A milling machine for plastic, composite and aluminium sheet draws its chips up through a vertical pipe on the moving head. This part is the pipe's lower length. Heights are measured downward from its top end.

- Top end: stands 12 mm deep in an acetal joint piece with a 28.3 mm socket and rests against the socket's floor.
- Held by two split clamps of anodised aluminium with a 28 mm bore, each 21 mm high, at 66 to 87 mm and 151 to 172 mm. They are closed by screws and are its only support.
- Lower end: the user connects a suction shoe here. The shoe's carrier ends at 330 mm, and the pipe must not reach below it.
- The passage should be as wide as the clamps allow.
- It carries abrasive chips and stands in damp workshop air. No cutting load reaches it.
- 150 a year.

The clamps settle the outside at 28 mm. What remains is wall, length and material.

I take stainless steel 304 tube with a 1.5 mm wall. It doesn't rust in damp air, and it stands up to chips and to the squeeze of the clamps better than a plastic pipe, which would creep and work loose. The wall leaves a 25 mm bore, or 491 mm² of passage.

The length is 329 mm, which brings the mouth within 1 mm of the carrier's lower edge without passing it. The tube weighs about 0.32 kg (125 mm² x 329 mm x 7.9 g/cm³), little for a head that moves up and down.

Both ends are plain. The clamps do all the holding and the socket only slips over the end, so the tube needs no thread, flange or hole: it is sawn to length from stock and deburred.

The pipe is to be earthed by a clip and a wire. Plastic chips charge it as they rush through, and neither the acetal joint nor the anodised clamps reliably lead the charge away, so without them it could give a shock to whoever fits the shoe, or a spark among fine dust. The clip is an unlined stainless P-clip for 28 mm, 12 mm wide. It goes round the pipe 30 to 42 mm from the top, in the free 54 mm between the joint and the upper clamp, with its lug to the front. The screw and self-locking nut that close it also hold the ring terminal of a short 2.5 mm² wire to the head's earthed housing. I ask the head's designer for a place for the wire's other end under an M4 earth screw on that housing. Until the wire is fixed there the pipe isn't earthed, and the machine must not run. The wire hangs slack, so the clamps remain the only support. The pipe stays unpainted, so that the clip touches bare steel.

CAD program (build123d, mm):

```python
"""Lower tube. z = 0 is its lower end; the brief's heights count down from its top end, at z = 329."""

from build123d import *

TUBE_Z = 1156
TUBE_D = 28
TUBE_WALL = 1.5
COLLAR_Z = 1473
COLLAR_GRIP = 12
TUBE_L = COLLAR_Z + COLLAR_GRIP - TUBE_Z
UP = (0, 0, 1)
CUT, STANDING = Mode.SUBTRACT, (Align.CENTER, Align.CENTER, Align.MIN)


def rod(d, length, along, *points, mode=Mode.ADD):
    with Locations(*[Plane(p, z_dir=along) for p in points]):
        Cylinder(d / 2, length, align=STANDING, mode=mode)


bore = TUBE_D - 2 * TUBE_WALL
outside = TUBE_D  # left bare: the earthing clip grips it 30 to 42 below the top end
width = TUBE_L

with BuildPart() as piece:
    rod(outside, width, UP, (0, 0, 0))
    rod(bore, width, UP, (0, 0, 0), mode=CUT)

result = piece.part
```
